The free end of a vacuum robot's brush roller turns on a 3 mm pin in a 623 ball bearing, 10 mm outside and 4 mm wide. This part holds the bearing in the end wall of the brush chamber, and must come out downward with the roller, by hand, for cleaning. Datum: the roller's axis and the wall's inner face. The wall is 2 mm thick and has a notch, open below, of 7.1 mm radius at the axis, widening to 7.3 mm at 19 mm below it. A removable guard closes the notch 9 mm under the axis. On the roller's end sits a felt washer, 17.6 mm across, whose face is 1.5 mm inside the wall; the pin ends 3.5 mm beyond the wall's inner face. Hair and grit abound, and the load is about 10 N. 50,000 a year.

Since the cap is handled at every cleaning and must slide out past grit, I mould it in acetal and leave it loose in the notch.

Its body has the notch's shape, round above with nearly straight sides, at 7.03 mm radius. That leaves 0.07 mm of play and stops it from turning with the bearing. The foot is cut flat 9 mm under the axis, so the guard carries it and no screw is needed.

A flange 20 mm across and 1.6 mm thick lies inside the chamber. It keeps the cap from slipping out through the wall and covers the notch's round end. It also keeps hair from the bearing, since it presses 0.2 mm into the felt washer. A flange of 1.2 mm would stand 0.2 mm from the felt, and a hair is only 0.05 to 0.1 mm thick.

The bearing is pressed into a 9.96 mm seat. Behind it a 7.5 mm recess, 0.6 mm deep, clears the inner ring and the pin's end, and the outer end stays closed.

The part in build123d (millimetres):

```python
"""Roller end cap. Holds the roller's 623 bearing; it lies in the notch of the chamber's end wall, on the guard.

The roller's axis is z, which runs outward; y is up. z = 0 lies 1.3 mm inside the wall's inner face.
"""

from math import acos, atan2, cos, degrees, hypot, radians, sin, tan
from build123d import *

DRAFT = 0.6
BELLY_Z = 10
ROLLER_Z = 19
FLANGE_Z = -0.4  # the flange's inner face, pressed 0.2 mm into the felt washer
SUBTRACT = Mode.SUBTRACT


def polar(r, angle, at=(0, 0)):
    return at[0] + r * cos(radians(angle)), at[1] + r * sin(radians(angle))


def rect(x0, x1, y0, y1, r=0, grow=0):
    with BuildSketch() as s:
        with Locations(((x0 + x1) / 2, (y0 + y1) / 2)):
            Rectangle(abs(x1 - x0) + 2 * grow, abs(y1 - y0) + 2 * grow)
        if r:
            fillet(s.vertices(), r)
    return s.sketch


def discs(d, points=((0, 0),)):
    with BuildSketch() as s:
        with Locations(*points):
            Circle(d / 2)
    return s.sketch


def hull(circles, grow=0):
    """The outline stretched round circles (x, y, r), given anticlockwise."""
    ring = [(x, y, r + grow) for x, y, r in circles]
    normals = [degrees(atan2(b[1] - a[1], b[0] - a[0]) - acos((a[2] - b[2]) / hypot(b[0] - a[0], b[1] - a[1])))
               for a, b in zip(ring, ring[1:] + ring[:1])]
    with BuildSketch() as s:
        with BuildLine():
            for k, (a, b) in enumerate(zip(ring, ring[1:] + ring[:1])):
                CenterArc(a[:2], a[2], normals[k - 1], (normals[k] - normals[k - 1]) % 360)
                Line(polar(a[2], normals[k], a), polar(b[2], normals[k], b))
        make_face()
    return s.sketch


def drafted(sketch, z0, z1, angle=DRAFT):
    """The sketch at z0, drawn to z1; it narrows on the way by the draft angle."""
    solids = []
    for face in sketch.faces():
        with BuildPart() as feature:
            extrude(face, amount=abs(z1 - z0), dir=(0, 0, 1))
            if angle:
                draft(feature.faces().sort_by(Axis.Z)[1:-1], Plane.XY, angle)
        solids.append(feature.solid() if z1 > z0 else feature.solid().mirror(Plane.XY))
    return Pos(0, 0, z0) * Part(solids)


def pad(sketch, z0, z1, angle=DRAFT, on=Plane.XY, mode=Mode.ADD):
    add(on.location * drafted(sketch, z0, z1, angle), mode=mode)


def posts(points, d, z0, z1, angle=DRAFT, on=Plane.XY, mode=Mode.ADD):
    """Round pins of diameter d at z0."""
    h = abs(z1 - z0)
    pin = Solid.make_cone(d / 2, d / 2 - lean(h, angle), h) if angle else Solid.make_cylinder(d / 2, h)
    add([on.location * Pos(x, y, z0) * Rot(0 if z1 > z0 else 180, 0, 0) * pin for x, y in points], mode=mode)


def holes(points, d, z0, z1, angle=0, on=Plane.XY):
    posts(points, d, z0, z1, angle, on, SUBTRACT)


def lean(length, angle=DRAFT):
    return length * tan(radians(angle))


foot = rect(-20, 20, BELLY_Z - ROLLER_Z, 20)
with BuildPart() as cap:
    pad(discs(20) & foot, FLANGE_Z, 1.2, 0)
    pad(hull([(0, 0, 7.03), (0, -20, 7.2)]) & foot, 1.2, 6.8)
    holes([(0, 0)], 9.96, FLANGE_Z, 4.8)
    holes([(0, 0)], 7.5, 0, 5.4)

result = cap.part
```
